Hair must be kept out of the gears in a robot vacuum's wheel carrier, and the buyer must be able to open it without undoing a screw. Sizes are from the floor under the carrier's pivot. The carrier's two round ends have a radius of 14.55 mm up to a ledge at 9.6 mm and 14 mm above it. Its flat sides, 14 mm apart, end at 5.5 mm. A 2 mm axle lies at 8 mm in slots that are open below. On it are two 16 mm wheels, from 7.7 to 12.2 mm out on each side, whose 4 mm bosses reach in to 7.1 mm, and a gear 10.9 mm across, 2.2 to 4.4 mm out on one side. The gear's rim, 3.2 to 4.4 mm out, needs 0.55 mm of room for the stub of its moulding gate. The cover swings inside a well of 19.2 mm radius and must pass 1 mm steps in the floor. Yearly need: 200,000.

The cover is a shallow bowl, 31 mm across with 1 mm walls, whose underside is 1.2 mm above the floor. The wheels reach the ground through two slots of 5.4 × 15.4 mm, with about 0.5 mm free at their sides.

It snaps on by a bead on each rounded end, which overlaps the carrier's ledge by 0.4 mm. Acetal stretches that far repeatedly, and the bead's ramp lets the moulding be stripped off its core without slides.

Two inner walls rise to the carrier's flat sides and close the gears in. A tongue on each reaches to just under 0.1 mm below the axle. That keeps the axle in its open slots, and taking the cover off frees it.

The gear comes within 0.35 mm of the bowl's floor, so a trough 0.2 mm deep gives its rim the 0.55 mm of room that the gate's stub needs. There is one on each side, so the cover fits either way round.

The part in FreeCAD (millimetres):

```python
"""Turret cover."""

import FreeCAD as App
import Part
from FreeCAD import Vector
from math import radians, sin, tan

DRAFT = 0.6
THIN = 1.2
SIDES = (1, -1)
RUN_D = 2.15
MODULE = 0.5
SHIFT = 0.2
PINION_TEETH = 10
AXLE_TEETH = 18
GATE_ROOM = 0.55
TURRET_D, DOME_D, DOME_Z = 31, 16, 1.2
DRIVE_WHEEL_D = 16
WHEEL_SLOT = (5.4, 15.4)  # the dome is opened by two slots, through which the wheels reach the floor
DOME_WALL, DOME_TOP_Z, DOME_BEAD = 1, 11.4, 0.45
TURRET_FLAT = 7
TURRET_Z = 5.5
TURRET_LEDGE_Z = 9.6
AXLE_CROWN_W = 0.9  # width of the teeth
AXLE_Z = DRIVE_WHEEL_D / 2
TURRET_R = TURRET_D / 2 - DOME_WALL + 0.05
AXLE_CROWN_D = MODULE * AXLE_TEETH + 2 * AXLE_CROWN_W + 0.1
CROWN_ROOT = MODULE * (PINION_TEETH / 2 + SHIFT + 1.2)  # from a pinion's axis to the root of its crown


def lean(height, angle=DRAFT):
    return abs(height) * tan(radians(angle))


def outline(corners, z=0, up=Vector(0, 1, 0)):
    """A polygon; a corner's third number is its radius."""
    points = [Vector(c[0], 0, z) + up * c[1] for c in corners]
    bends = []
    for i, corner in enumerate(corners):
        point = points[i]
        if len(corner) < 3:
            bends.append((point, None, point))
            continue
        radius = corner[2]
        back = (points[i - 1] - point).normalize()
        ahead = (points[(i + 1) % len(points)] - point).normalize()
        half = back.getAngle(ahead) / 2
        reach = radius / tan(half)
        middle = point + (back + ahead).normalize() * (radius / sin(half) - radius)
        bends.append((point + back * reach, middle, point + ahead * reach))
    edges = []
    for (first, middle, last), following in zip(bends, bends[1:] + bends[:1]):
        if middle is not None:
            edges.append(Part.Arc(first, middle, last).toShape())
        edges.append(Part.LineSegment(last, following[0]).toShape())
    return Part.Wire(edges)


def block(x0, x1, y0, y1, start, end, angle=DRAFT, radius=0):
    """A block drawn from one height to another, narrowing by the draft angle."""
    x0, x1 = sorted((x0, x1))
    sections = []
    for z, inset in ((start, 0), (end, lean(end - start, angle))):
        corners = [(x0 + inset, y0 + inset), (x1 - inset, y0 + inset), (x1 - inset, y1 - inset), (x0 + inset, y1 - inset)]
        if radius:
            corners = [(x, y, radius - inset) for x, y in corners]
        sections.append(outline(corners, z))
    return Part.makeLoft(sections, True, True)


def turned(profile):
    """A profile of (radius, height) turned about the Z axis."""
    return Part.Face(outline(profile, up=Vector(0, 0, 1))).revolve(Vector(0, 0, 0), Vector(0, 0, 1), 360)


def dome_skin():
    radius, dome = TURRET_D / 2, DOME_D / 2
    return turned([(0, DOME_Z), (dome - 0.4, DOME_Z), (dome + 0.2, DOME_Z + 0.6), (radius, DOME_Z + 1.3, 1.3), (radius + lean(DOME_TOP_Z - DOME_Z), DOME_TOP_Z), (0, DOME_TOP_Z)])


def make_turret_cover():
    """The dome snaps over the turret's ends. Prised off from below, it lets the axle with its wheels out for cleaning."""
    inner, dome, floor = TURRET_R + 0.05, DOME_D / 2, DOME_Z + DOME_WALL

    beads = turned([(inner + 0.3, TURRET_LEDGE_Z - 0.05), (inner, TURRET_LEDGE_Z - 0.05), (inner - DOME_BEAD, TURRET_LEDGE_Z + 0.5), (inner - DOME_BEAD, TURRET_LEDGE_Z + 0.7), (inner + 0.1, DOME_TOP_Z), (inner + 0.3, DOME_TOP_Z)])
    beads = beads.common(block(2.5 - TURRET_FLAT, TURRET_FLAT - 2.5, -TURRET_D, TURRET_D, TURRET_Z, DOME_TOP_Z))

    room = turned([(0, floor), (dome - 0.8, floor), (dome - 0.2, floor + 0.6), (inner - 0.08, floor + 1.2, 0.4), (inner + 0.02, DOME_TOP_Z), (0, DOME_TOP_Z)])
    for s in SIDES:  # a trough under the crown's rim, whichever way the dome is fitted
        x = s * (CROWN_ROOT + THIN / 2)
        room = room.fuse(block(x - 1.3, x + 1.3, -2.5, 2.5, floor, AXLE_Z - AXLE_CROWN_D / 2 - GATE_ROOM, 45, 0.6))
    room = room.cut(beads)
    for s in SIDES:  # walls close the gears in, and their tongues keep the axle up
        room = room.cut(block(s * (TURRET_FLAT - THIN - 0.1), s * TURRET_FLAT, -TURRET_D, TURRET_D, DOME_Z, TURRET_Z))
        room = room.cut(block(s * (TURRET_FLAT - THIN), s * (TURRET_FLAT - 0.1), -RUN_D / 2, RUN_D / 2, TURRET_Z, AXLE_Z - RUN_D / 2, 3))

    cover = dome_skin().cut(room)
    for s in SIDES:
        near, far, half = s * (TURRET_FLAT + 0.2), s * (TURRET_FLAT + 0.2 + WHEEL_SLOT[0]), WHEEL_SLOT[1] / 2
        slot = outline([(near, -half, 0.8), (far, -half, 2.2), (far, half, 2.2), (near, half, 0.8)])
        cover = cover.cut(Part.Face(slot).extrude(Vector(0, 0, TURRET_Z)))
    return cover.removeSplitter()


result = make_turret_cover()
Part.show(result)
```
